- Job: the rotor's shaft in a Ø40 robot joint drive. It joins the motor's magnets to the reducer's cam.
- All positions are from the reducer's back face, plus being toward the output:
  - cam, bore 9 mm: +0.3 to +5
  - front bearing, 10 × 15 × 4: −0.8 to −4.8
  - magnet ring, bore 13 mm: −6.3 to −12.3
  - rear bearing, 10 × 15 × 4: −13.8 to −17.8
  - encoder ring, bore 9 mm: −18.9 to −19.8
- A tube of Ø6.46 with cables in it turns slowly through the middle and must not touch.
- Torque: 4.8 N m peak at the output through 101:1. Speed about 4,500 rpm.
- 240 a year are needed.

Torque hardly matters here: 4.8 / 101 is about 0.05 N m. Fits and the hole through the middle settle the shape.

The bore is 7 mm, 0.27 mm clear of the cable tube all round. Under the cam and the encoder ring that leaves walls of about 1 mm, so I choose 303 stainless steel, which is stiffer than aluminium and turns cleanly. The cam seat (Ø9.008) and both bearing seats (Ø10.01) are ground after turning, because all three are press fits. The cam's press is light because the wall under it is thin: 0.02 mm of interference in the steel cam would put about 420 MPa of hoop stress in the shaft's bore, and annealed 303 yields at about 240 MPa. The 0.008 mm that I choose gives about 170 MPa and still holds over 1 N m.

The diameters fall from the middle toward both ends. The magnets sit on the largest step, Ø12.96, with clearance for adhesive, and every other part slides on from its own end without crossing a tight seat. Short Ø11.5 collars on either side of the magnets stop the bearings' inner rings and stay clear of the outer ones. The shaft is 24.8 mm long and ends flush with the cam and the encoder ring's hub.

The part in build123d (millimetres):

```python
"""Rotor shaft 40. z = 0 is the drive's output face, with +z pointing out of it; the reducer's back face, the brief's datum, is at z = -12.5."""

import math
from typing import NamedTuple
from build123d import *

SLIP = 0.04
TIGHT = 0.02


def circle_of(count, across, start=0.5):
    """Spots on a bolt circle; start is in pitches from the x axis."""
    return tuple((across / 2 * math.cos(t), across / 2 * math.sin(t)) for t in (2 * math.pi * (k + start) / count for k in range(count)))


def section(*corners):
    """A half section to revolve about z, from (diameter, z) or (diameter, z, chamfer)."""
    spots, out = [Vector(c[0] / 2, 0, c[1]) for c in corners], []
    for k, (p, c) in enumerate(zip(spots, corners)):
        out += [p + (q - p).normalized() * c[2] for q in (spots[k - 1], spots[(k + 1) % len(spots)])] if len(c) > 2 else [p]
    return Face(Wire.make_polygon(out))


class Screws(NamedTuple):
    """Cap screws across a joint face, whose z points to their heads; grip is what lies under a head. Every thread in metal is set with medium threadlocker."""
    at: Location
    spots: tuple
    m: float
    length: float
    grip: float

    def moved(self, by):
        return self._replace(at=by * self.at)


class Family(NamedTuple):
    """What two neighbouring sizes share: rotor bearings, encoder rings and driver board."""
    name: str
    bearing: str
    journal: float
    race: float
    shaft_bore: float
    tube: float
    tube_bore: float
    board: float
    screw_circle: float
    screw: float
    cap: float
    leads: float
    socket: tuple  # a window's width and height, and its distance from the axis
    sensors: tuple  # from the axis, the output's and the rotor's; each lies over the pole track of its ring

    seat = property(lambda f: seat_for(f.bearing))
    cable_way = property(lambda f: f.tube_bore + 1.5)  # the hole for its cable bush
    ground = property(lambda f: (f.journal * 1.0008 - 1, f.journal + TIGHT / 2))  # the rotor shaft's seats for cam and bearings; the cam's press is light, for the thin wall under it


SMALL = Family("S", "6700", 10, 15, 7, 6.5, 5, 28, 25, 2, 7, 3.5, (8, 5.5, 9.5), (6.1, 8))
RACE_WIDTH = 4
BEARING_WALL = 4.8
ENCODER_ROOM = 4


class Module(NamedTuple):
    d: float  # over the gear ring
    body: float  # over the motor, which is the pilot
    gear: float  # depth of the gear ring's back
    flange: float
    stator: tuple  # outside, bore, length
    hub: float  # the output's pilot
    out: tuple  # output screws: count, thread, circle, depth of thread
    hold: tuple  # mounting screws: count, thread, length, length of the module's own
    family: Family
    grams: tuple  # reducer, stator, magnets

    mount = property(lambda s: s.gear + s.flange)
    circle = property(lambda s: (s.d + s.body) / 2)
    seat = property(lambda s: s.mount - 0.5 - s.hold[3])
    hub_depth = property(lambda s: s.out[3] + 1)
    stator_top = property(lambda s: s.gear + BEARING_WALL + 0.5)
    wall = property(lambda s: s.stator_top + s.stator[2] + 0.5)
    back = property(lambda s: s.wall + BEARING_WALL + ENCODER_ROOM)
    length = property(lambda s: s.back + s.family.cap)
    magnet_seat = property(lambda s: s.family.journal + 3 if s.d < 50 else s.stator[1] - 7)
    cup = property(lambda s: s.stator[0] - 2)
    lead_way = property(lambda s: max(s.family.race / 2 + 0.8 + s.family.leads / 2, s.stator[1] / 2 - 0.5))  # the phase leads' hole, from the axis
    pin = property(lambda s: 2 if s.d < 60 else 3 if s.d < 90 else 4)
    own_screws = property(lambda s: Screws(Pos(0, 0, -s.gear), circle_of(s.hold[0] // 2, s.circle, 0), s.hold[1], s.hold[3], s.gear - s.seat))
    mount_screws = property(lambda s: Screws(Pos(0, 0, -s.mount), circle_of(s.hold[0], s.circle), s.hold[1], s.hold[2], s.mount - s.seat))
    cap_screws = property(lambda s: Screws(Pos(0, 0, -s.back) * Rot(180, 0, 0), circle_of(3, s.family.screw_circle, 0.5), s.family.screw, 8 if s.d < 60 else 10, 4.5 if s.d < 60 else 5.5))

    def out_screws(self, grip):
        return Screws(Location(), circle_of(self.out[0], self.out[2]), self.out[1], max(n for n in (5, 6, 8, 10, 12, 14, 16, 20) if n <= grip + self.out[3] - 0.5), grip)


M40 = Module(40, 31, 12.5, 4, (28, 17, 8), 24, (4, 2.5, 17, 5), (4, 2, 16, 12), SMALL, (70, 22, 3))
BEARINGS = {"6700": (10, 15, 4), "6702": (15, 21, 4), "6704": (20, 27, 4), "6901": (12, 24, 6), "6902": (15, 28, 7), "6202": (15, 35, 11), "6004": (20, 42, 12)}


def seat_for(name):
    return BEARINGS[name][1] - TIGHT / 2


m = M40

f, nose, tail = m.family, -m.hub_depth - 1.5, -m.wall - BEARING_WALL - 1.2
(cam, seat), end, front = f.ground, f.journal - 1, -m.gear - BEARING_WALL
with BuildPart() as shaft:
    revolve(section((f.shaft_bore, nose), (cam, nose, 0.3), (cam, -m.gear), (seat, -m.gear, 0.3), (seat, front), (f.journal + 1.5, front), (f.journal + 1.5, -m.stator_top),
                    (m.magnet_seat - SLIP, -m.stator_top, 0.3), (m.magnet_seat - SLIP, 0.5 - m.wall), (f.journal + 1.5, 0.5 - m.wall), (f.journal + 1.5, -m.wall), (seat, -m.wall),
                    (seat, -m.wall - RACE_WIDTH - 0.4, 0.3), (end - SLIP, -m.wall - RACE_WIDTH - 0.4), (end - SLIP, tail), (f.shaft_bore, tail)), Axis.Z)

result = shaft.part
```
